Customers need to read the menu from the front of a coffee counter. A free-standing holder at the back of the counter shows it.

- The print is A4, upright: 210 x 297 mm, stuck on a flat face.
- It stands between two appliances with a gap of 269 mm between them.
- The front of its base stands about 69 mm from the counter's rear edge, and nothing may hang over that edge.
- Readers stand and look down at it slightly.
- It is lifted off for wiping, so it is not fixed to the counter.
- Load: its own weight and the print.
- Water and mild cleaner.
- 300 a year.

One strip of 3 mm acrylic with one bend makes both foot and face. It needs no joint and no mould, which suits 300 a year: the blank is laser cut and the bend is made hot.

The strip is 210 mm wide, like the print, and leaves 59 mm of the gap free. Above the bend the flat face is 298 mm long, so the 297 mm print stays clear of the curve. The inner bend radius is 4 mm.

The face leans back 12° toward readers who look down. It leans over its own foot, which is 60 mm long. The top edge lies 58 mm behind the start of the foot, so it stays above the foot and inside the counter's edge. The weight acts near the middle of the foot, so the sign stands on its own.

It weighs only about 0.28 kg, and a light knock at the top can tip it. I accept that for a sign that lifts off for cleaning.

The part in OpenSCAD (millimetres):

```openscad
// Large sign.

$fn = 120;

LARGE_SIGN = [210, 305];
SIGN_T = 3;
SIGN_FOOT = 60;
SIGN_BEND_R = 4;
SIGN_LEAN = 12;

// Points of the bend at radius r, from the foot up to the leaning plate.
function bend(r) =
    let (angle = 90 + SIGN_LEAN, steps = ceil($fn * angle / 360))
    [for (i = [0 : steps])
        let (a = angle * i / steps)
        [-r * sin(a), SIGN_T + SIGN_BEND_R - r * cos(a)]];

// A strip bent to lean back over its foot; the bend starts at y = 0.
module sign_holder(width, height) {
    outer = bend(SIGN_BEND_R + SIGN_T);
    inner = bend(SIGN_BEND_R);
    last = len(outer) - 1;
    plate = (height - SIGN_T - SIGN_BEND_R) * [sin(SIGN_LEAN), cos(SIGN_LEAN)];

    rotate([90, 0, 90])
        linear_extrude(width, center = true)
            polygon(concat(
                [[SIGN_FOOT, SIGN_T], [SIGN_FOOT, 0]],
                outer,
                [outer[last] + plate, inner[last] + plate],
                [for (i = [last : -1 : 0]) inner[i]]
            ));
}

sign_holder(LARGE_SIGN[0], LARGE_SIGN[1]);
```
